One live conductor links a cable plug, in air, to a removable electrode in vacuum. Heights are from the electrode's upper stop face, up positive.

- Plug: 1.5 mm diameter over the last 6.5 mm, apart from a short point; tip at 34.5.
- Brazed at about 800 °C in a Kovar cap, 2.45 mm bore, from 1.5 to 4.5; steadied by a 2.5 mm ceramic bore from 4.5 to 24.5.
- Electrode: a stem with a 2.1 mm bore, 9.5 deep, split into two spring jaws by a 1.5 mm slit that runs down to -13.5. The jaws grip from -0.6 to -1.2, below a funnel; under that the bore is 2.4 mm for 1.5 mm.
- The electrode must click on, keep its direction within about 2 degrees, and pull off with less than 50 N.
- 3.3 kV, under 1 mA.
- Yearly need: 2,000.

Molybdenum stays stiff at braze heat and expands less than the Kovar round it, which therefore shrinks onto it in cooling. The 2.4 mm shank is ground rod left as bought, which gives the 0.05 mm braze gap without further work. Only the ends are turned, and the tongue is milled.

The upper end steps down to 1.5 mm through a 15 degree cone and finishes in a point that finds the plug.

The lower end reaches 13 mm down. Its guide is 2.06 mm, for the 2.1 mm bore. A bead of 2.4 mm spreads each jaw by 0.2 mm, since the slit's edges touch first; behind it a 2.25 mm detent keeps each jaw spread by 0.1 mm, so it still presses. The slope is 15 degrees going on and 25 degrees coming off, so the electrode holds harder than it mounts.

The last 4.2 mm are cut to a tongue 1.47 mm thick. It enters the slit below the bore with 0.03 mm play and sets the electrode's direction.

CAD program (build123d, mm):

```python
"""Contact pin. Takes the plug above and carries the anode below.
Heights here count from the pin's lower end, 13 mm below the brief's datum."""

from math import radians, tan
from build123d import *

TIP_D, POINT_D, POINT_L = 1.5, 0.4, 0.8  # the pin's plug end
PIN_D, PIN_L, PIN_GRIP, TIP_L = 2.4, 47.5, 13, 6.5
STEM_BORE = 2.1
JAW_LAND = 1.2
SLIT_W = 1.5
GUIDE_D, TONGUE_T, TONGUE_L = STEM_BORE - 0.04, SLIT_W - 0.03, 4.2
ENTRY_D, DETENT_D, BEAD_L, LEAD_ANGLE, DETENT_ANGLE = 1.2, 2.25, 0.4, 15, 25


def cone(wide_d, narrow_d, angle):
    """Length of the cone between two diameters; the angle is taken from the axis."""
    return (wide_d - narrow_d) / 2 / tan(radians(angle))


DETENT_Z = PIN_GRIP - JAW_LAND
BEAD_Z = DETENT_Z - cone(PIN_D, DETENT_D, DETENT_ANGLE) - BEAD_L
ANODE_END = [(ENTRY_D / 2, 0), (GUIDE_D / 2, cone(GUIDE_D, ENTRY_D, LEAD_ANGLE)),
             (GUIDE_D / 2, BEAD_Z - cone(PIN_D, GUIDE_D, LEAD_ANGLE)), (PIN_D / 2, BEAD_Z), (PIN_D / 2, BEAD_Z + BEAD_L),
             (DETENT_D / 2, DETENT_Z), (DETENT_D / 2, PIN_GRIP), (PIN_D / 2, PIN_GRIP + cone(PIN_D, DETENT_D, LEAD_ANGLE))]
PLUG_END = [(PIN_D / 2, PIN_L - TIP_L - cone(PIN_D, TIP_D, LEAD_ANGLE)), (TIP_D / 2, PIN_L - TIP_L),
            (TIP_D / 2, PIN_L - POINT_L), (POINT_D / 2, PIN_L)]


def half_section(*corners):
    """A face on one side of the z axis; a third number rounds that corner."""
    with BuildSketch(Plane.XZ) as section:
        Polygon(*[corner[:2] for corner in corners], align=None)
        for r, z, radius in (corner for corner in corners if len(corner) == 3):
            fillet(section.vertices().sort_by_distance((r, z, 0))[0], radius)
    return section.sketch


with BuildPart() as pin:
    revolve(half_section((0, 0), *ANODE_END, *PLUG_END, (0, PIN_L)), Axis.Z)
    with BuildSketch():
        Rectangle(PIN_D, PIN_D)
        Rectangle(PIN_D, TONGUE_T, mode=Mode.SUBTRACT)
    extrude(amount=TONGUE_L, mode=Mode.SUBTRACT)

result = pin.part
```
